A farm jack's upright bar drops into this part from above and is held upright by it on a flat steel base plate, to which the part is welded. Take the bar's axis at the plate's top face as datum, with the load ahead. The bar is an I-section, 51 mm long and 22 mm wide, with a 10 mm web that an M8 bolt crosses 21.5 mm up. Its flanges stand 34 mm apart at the web and 38 mm apart at their tips. Flat plate runs from 54 mm behind to 72 mm ahead. A block 14 mm wide and 8 mm high sits behind the bar's heel, from 26 to 46 mm back. A sliding runner must land on the part 40 mm up, between 26 and 43 mm ahead. A 19.6 kN load, 77 mm ahead, leaves a forward couple of 1.0 kN·m for the part, bolt and block to share. Part and bar are both coated before they meet. Yearly need: 20,000, for outdoor use.

An inverted U of 5 mm S355, in the cold-forming grade, gives two cheeks to weld and a roof to lean on. It is blanked and pressed. The cheeks are 24 mm apart inside, so they clear the bar and the heel block.

The roof is cut away over 51.8 mm, which lets the bar drop in with 0.4 mm at each end. Ahead of this slot 15 mm of roof remains. Its edge takes the bar's lean, and its top, 40 mm up, stops the runner. The ends slope down to long feet, 124.5 mm overall, which spread the couple along the plate.

The bolt needs something to clamp, so a dimple in each cheek reaches in toward the web. The dimples stand 10.8 mm apart on the 10 mm web, which leaves room for both coats, and the bolt draws them in. Above the bolt their sides run straight up, so the part leaves the die. The bolt holes are 8.4 mm, a fine fit, so that the bolt takes its share of the lean. The bar tips about its front foot, 25.5 mm ahead of the bolt. By the time it bears on both edge and block, a lean of 0.8 mm over 40 mm, its bolt hole has risen 0.5 mm, and the bolt has only 0.4 mm of play. Each cheek also has two shallow struck pads.

CAD program (CadQuery, mm):

```python
"""Base socket."""

from math import radians, tan
import cadquery as cq

SOCKET_GAUGE = (5, 4)
BAR_T = 22
WEB = 10
BASE_BOLT_Z, BASE_BOLT_HOLE = 27.5, 8.4  # ISO 273 fine for M8, so that the class 8.8 bolt takes its share of the bar's lean
PLATE_T = 6
SOCKET_H, SOCKET_IN, SLOT_W = 40, 12, 51.8
SOCKET_TOP, SOCKET_HEEL, SOCKET_TOE, SOCKET_END = 41, -53, 71.5, 5.5
DIMPLE_FLOOR, DIMPLE_R = 20, 4.5  # above the bolt its sides run straight up, so that it leaves the die
DIMPLE_PLAY = 0.4  # on each side of the web, so that the coated bar drops into the coated socket
PADS, PAD_SIZE, PAD_DEPTH = [(x, 10) for x in (-24.5, 24.5)], (12, 6, 2), 1.7
BASE_BOLT_AT = (0, BASE_BOLT_Z - PLATE_T)
CHEEK_TOP = SOCKET_H - sum(SOCKET_GAUGE)
PAD_Y = SOCKET_IN + SOCKET_GAUGE[0] - PAD_DEPTH


def socket_form(lift):
    """All that lies within one face of the socket: lift is 0 for its inside and the sheet's thickness for its outside."""
    sheet, r = SOCKET_GAUGE
    y, floor, knee = SOCKET_IN + lift, WEB / 2 + DIMPLE_PLAY + lift, DIMPLE_FLOOR / 2 + (sheet - lift) * tan(radians(45 / 2))
    shoulder = knee + y - floor
    # the bolt draws two of them in toward the bar's web
    section = (
        cq.Sketch()
        .polygon([(0, floor), (knee, floor), (shoulder, y), (SOCKET_TOP, y), (SOCKET_TOP, y + 1), (0, y + 1), (0, floor)])
        .vertices(cq.selectors.NearestToPointSelector((knee, floor, 0)))
        .fillet(DIMPLE_R + sheet - lift)
        .reset()
        .vertices(cq.selectors.NearestToPointSelector((shoulder, y, 0)))
        .fillet(DIMPLE_R + lift)
        .reset()
    )
    dimple = (
        cq.Workplane("XY")
        .placeSketch(section)
        .extrude(SOCKET_H)
        .mirror("YZ", union=True)
        .union(cq.Workplane("XY").placeSketch(section).revolve(180, (0, 0, 0), (0, 1, 0)))
        .translate((0, 0, BASE_BOLT_AT[1]))
    )
    return (
        cq.Workplane("XY")
        .box(SOCKET_TOE - SOCKET_HEEL + 20, 2 * y, SOCKET_H - sheet + lift + 10, centered=(False, True, False))
        .translate((SOCKET_HEEL - 10, 0, -10))
        .cut(dimple)
        .cut(dimple.mirror("XZ"))
        .edges(">Z")
        .edges("not |Y")
        .fillet(r + lift)
    )


socket = (
    cq.Workplane("XZ")
    .polyline([
        (SOCKET_HEEL, 0), (SOCKET_TOE, 0), (SOCKET_TOE, SOCKET_END), (SOCKET_TOP, CHEEK_TOP), (SOCKET_TOP, SOCKET_H),
        (SLOT_W / 2, SOCKET_H), (SLOT_W / 2, CHEEK_TOP), (-SLOT_W / 2, CHEEK_TOP), (-SLOT_W / 2, SOCKET_H),
        (-SOCKET_TOP, SOCKET_H), (-SOCKET_TOP, CHEEK_TOP), (SOCKET_HEEL, SOCKET_END),
    ])
    .close()
    .moveTo(*BASE_BOLT_AT)
    .circle(BASE_BOLT_HOLE / 2)
    .extrude(BAR_T, both=True)
    .edges("|Y")
    .edges("<X or >X")
    .fillet(2)
    .intersect(socket_form(SOCKET_GAUGE[0]))
    .cut(socket_form(0))
)

for y in (PAD_Y + PAD_DEPTH, -PAD_Y):  # two pads are struck into each cheek, as lanced tabs would lock it in the die
    pads = (
        cq.Workplane("XZ", origin=(0, y, 0))
        .pushPoints(PADS)
        .rect(*PAD_SIZE[:2])
        .extrude(PAD_DEPTH)
        .edges("|Y")
        .fillet(PAD_SIZE[2])
    )
    socket = socket.cut(pads)

result = socket
```
